Needed: 15,000 a year of a small pinion that spins freely on a fixed-height Ø2.48 pin inside a servo, between a bush flange at z = -0.05 and a collar at z = 3.45 that meets the pin in a 0.25 mm radius. A steel wheel 1 mm thick, from z = 0, brings it 0.096 N·m at stall, 0.03 N·m at the rated load and up to 2,660 rpm unloaded, and it drives a hardened wheel of module 0.3 with 45 teeth (profile shift -0.6), 8.85 mm away, whose face runs from z = 1.55 to 3.05. The bore has to stay true enough for 0.02 mm of play, in grease.

The centres fix 59 teeth at module 0.3, so the pinion has 14. A shift of +0.6 avoids undercut and matches the mate, and the tips are Ø5.1.

The tooth force is 0.096 / 0.0021 = 46 N, or about 100 MPa over 1.5 × 0.3 mm before the form factor. That is light for the roots. The flanks are nearer their limit: they curve at 0.72 mm against the mate's 2.31, and Hertz gives about 1,460 MPa at stall and 820 at the rated load. Steel with a yield point of 900 MPa starts to give at about 1.67 × 900 = 1,500, and against a hard mate it lasts at roughly 850. The mate is hard, so I use 42CrMo4 bar that is sold toughened, but it must have that yield point, and there is little to spare. Without a quench, the reamed 2.5 mm bore keeps its size.

It is turned, reamed and hobbed right through, 3.4 mm long, which leaves 0.05 of float at each end. A hob can't stop against a wheel, so the wheel is a separate piece. The lowest 1 mm of the teeth is turned down to Ø4.6 as a stub for its toothed hole, with a 0.2 lead.

The bore's upper mouth is chamfered by 0.25 to clear the radius under the collar.

The model, in CadQuery:

```python
"""First pinion."""

from math import acos, cos, pi, radians, sin, tan
import cadquery as cq

PRESSURE_ANGLE = 20
BACKLASH = 0.02
MODULE, TEETH, SHIFT = 0.3, 14, 0.6
TOPPING = 0.1  # modules turned off the tips, to leave them a land
PINION_BREAK = 0.1
PIN_CHAMFER = 0.15
CENTRE_BORE = 2.5  # runs on the Ø2.48 pin
PIN_FILLET = 0.25
FIRST_STUB = 4.6  # over the tips
STUB_LEAD = 0.2
FIRST_WHEEL_T, FIRST_PINION_L = 1, 2.4

tip_d = MODULE * (TEETH + 2 + 2 * (SHIFT - TOPPING))
root_d = MODULE * (TEETH - 2.5 + 2 * SHIFT)


def tooth_points(inside_d, outside_d):
    """For each tooth the points of its two involute flanks between two diameters, in order round the gear; a tooth stands on +x."""
    involute = lambda a: tan(a) - a
    pressure, pitch_r = radians(PRESSURE_ANGLE), MODULE * TEETH / 2
    base_r = pitch_r * cos(pressure)
    thickness = MODULE * (pi / 2 + 2 * SHIFT * tan(pressure)) - BACKLASH
    half = lambda r: thickness / (2 * pitch_r) + involute(pressure) - involute(acos(min(1, base_r / r)))
    flank = [(inside_d + (outside_d - inside_d) * k / 4) / 2 for k in range(5)]
    polar = lambda r, a: (r * cos(a), r * sin(a))
    return [([polar(r, a - half(r)) for r in flank], [polar(r, a + half(r)) for r in reversed(flank)]) for a in (2 * pi * k / TEETH for k in range(TEETH))]


def toothed(inside_d, outside_d):
    teeth = tooth_points(inside_d, outside_d)
    outline = cq.Workplane("XY").moveTo(*teeth[0][0][0])
    for (rising, falling), (following, _) in zip(teeth, teeth[1:] + teeth[:1]):
        outline = (
            outline.threePointArc(*rising[1:3])
            .threePointArc(*rising[3:])
            .radiusArc(falling[0], -outside_d / 2)
            .threePointArc(*falling[1:3])
            .threePointArc(*falling[3:])
            .radiusArc(following[0], -inside_d / 2)
        )
    return outline.close()


def pinion_outside(stub_d, stub_l, length):
    """The toothed part (r, z) of a pinion that stands on its stub."""
    r, tip = stub_d / 2, tip_d / 2
    return [(r - STUB_LEAD, 0), (r, STUB_LEAD), (r, stub_l), (tip, stub_l), (tip, length - PINION_BREAK), (tip - PINION_BREAK, length)]


def first_pinion_profile():
    bore, length = CENTRE_BORE / 2, FIRST_WHEEL_T + FIRST_PINION_L
    return [(bore + PIN_CHAMFER, 0), *pinion_outside(FIRST_STUB, FIRST_WHEEL_T, length), (bore + PIN_FILLET, length), (bore, length - PIN_FILLET), (bore, PIN_CHAMFER)]


profile = first_pinion_profile()
height = max(z for _, z in profile)
# The outline reaches just past the tips, which are the blank's.
teeth = toothed(root_d, tip_d + 0.02).extrude(height)

result = (
    cq.Workplane("XZ")
    .polyline(profile)
    .close()
    .revolve(360, (0, 0, 0), (0, 1, 0))
    .intersect(teeth)
)
```
